Between the worm stage and the slipping clutch of a toy's camera lift sits one more gear pair. We want its wheel and pinion as a single part. Heights are from the case's right wall.

It turns on a 1.5 mm steel pin, between that wall and a thrust ring (3.8 mm outside, 2.9 mm inside) whose face is at 11.5 mm.

It is driven 3:1 by a nylon pinion 10 mm away, 10 teeth of module 0.5, shifted out by 0.3 module, from 0.2 to 5 mm. The same shaft carries a wheel 13 mm across, from 5 to 7 mm. It drives, 3.6:1, a nylon clutch wheel 11.5 mm away with 36 teeth, shifted in by 0.3, from 6.2 to 8 mm. When the clutch slips, that wheel moves 0.4 mm toward the right wall.

From 9.2 to 11.6 mm a toothed arm sweeps within 3.2 mm of the axis. The clutch limits the torque here to 2.7 mN m. Volume: 100,000 a year.

The wheel has to sit low, beside the pinion that drives it, while the clutch wheel stands high. So the part is a flat wheel with a long pinion. The wheel has 30 teeth and spans 0.4 to 2.2 mm. The pinion has 10 teeth and runs on to 8.1 mm. It covers the clutch wheel both at rest and 0.4 mm lower, so the mesh stays whole while the clutch slips.

The pinion is 6.2 mm across its tips and passes the neighbouring 13 mm wheel with 0.4 mm to spare. Carried on to the end, it would almost touch the sweeping arm. Above 8.1 mm only a slim hub continues, about 3.8 mm thick, which leaves the arm 1.3 mm.

Both mating gears are nylon, so this one is acetal, injection moulded. At 2.7 mN m its pinion's teeth carry 1.1 N, about 4 MPa. The bore is 1.65 mm and the ends have 0.2 mm of play. The hub is gated at the ring's end, where the vestige turns free inside the ring.

The part in FreeCAD (millimetres):

```python
"""Lift gear. z = 0 lies 6 mm above the case's right wall, and z points away from that wall."""

import math
import FreeCAD as App
import Part
from FreeCAD import Vector

DRAFT = 0.7
MODULE, SHIFT, BACKLASH = 0.5, 0.3, 0.1
PINION = 10
WHEEL = 30
GEAR_BORE = 1.65
GEAR_HUB = 3.4
THRUST_D = 3.8
THRUST_HEIGHT = 0.5
END_PLAY = 0.2
CASE_IN = 6
LIFT_ENDS = (END_PLAY - CASE_IN, CASE_IN - END_PLAY)
IDLE_WHEEL_Z = (-5.6, -3.8)
LIFT_CLUSTER_ENDS = (LIFT_ENDS[0], LIFT_ENDS[1] - THRUST_HEIGHT)
CLUTCH_FLANGE_X = 2


def toward(start, length, angle):
    return start + Vector(length * math.cos(math.radians(angle)), length * math.sin(math.radians(angle)), 0)


def rod(start, end, d, end_d=None):
    """A cylinder or cone from start to end."""
    way = end - start
    if end_d:
        return Part.makeCone(d / 2, end_d / 2, way.Length, start, way)
    return Part.makeCylinder(d / 2, way.Length, start, way)


def peg(tip, root, d):
    """A drafted round, d across at its tip."""
    return rod(tip, root, d, d + 2 * (root - tip).Length * math.tan(math.radians(DRAFT)))


def post(at, tip, root, d):
    """An upright drafted round at (x, y)."""
    return peg(Vector(*at, tip), Vector(*at, root), d)


def gear_outline(teeth):
    """Involute teeth of 20 degrees; pinions are shifted out and wheels in."""
    shift = SHIFT if teeth < 17 else -SHIFT
    pitch_r, angle = MODULE * teeth / 2, math.radians(20)
    base = pitch_r * math.cos(angle)
    root = pitch_r + MODULE * (shift - 1.25)
    tip = pitch_r + MODULE * (shift + (0.9 if teeth < 17 else 1))
    thickness = MODULE * (math.pi / 2 + 2 * shift * math.tan(angle)) - BACKLASH / 2

    def involute(a):
        return math.tan(a) - a

    def half(r):
        return math.degrees(thickness / 2 / pitch_r + involute(angle) - involute(math.acos(min(base / r, 1))))

    def point(r, side, k):
        return toward(Vector(0, 0, 0), r, 360 * k / teeth + side * half(r))

    start, edges = max(base, root), []
    middle = (start + tip) / 2
    for k in range(teeth):
        if root < base:
            edges.append(Part.LineSegment(point(root, -1, k), point(start, -1, k)).toShape())
        edges.append(Part.Arc(point(start, -1, k), point(middle, -1, k), point(tip, -1, k)).toShape())
        edges.append(Part.LineSegment(point(tip, -1, k), point(tip, 1, k)).toShape())
        edges.append(Part.Arc(point(tip, 1, k), point(middle, 1, k), point(start, 1, k)).toShape())
        if root < base:
            edges.append(Part.LineSegment(point(start, 1, k), point(root, 1, k)).toShape())
        edges.append(Part.LineSegment(point(root, 1, k), point(root, -1, (k + 1) % teeth)).toShape())
    return Part.Face(Part.Wire(edges))


def teeth_between(teeth, z):
    return gear_outline(teeth).translated(Vector(0, 0, z[0])).extrude(Vector(0, 0, z[1] - z[0]))


wheel_z = IDLE_WHEEL_Z
pinion_z = (IDLE_WHEEL_Z[1], CLUTCH_FLANGE_X + 0.1)
ends = LIFT_CLUSTER_ENDS
hubs = (GEAR_HUB, THRUST_D)

gear = teeth_between(WHEEL, wheel_z)
posts = [post((0, 0), end, sum(wheel_z) / 2, hub) for end, hub in zip(ends, hubs)]
gear = gear.multiFuse([teeth_between(PINION, pinion_z)] + posts).removeSplitter()
gear = gear.cut(rod(Vector(0, 0, ends[0]), Vector(0, 0, ends[1]), GEAR_BORE))

result = gear
Part.show(result)
```
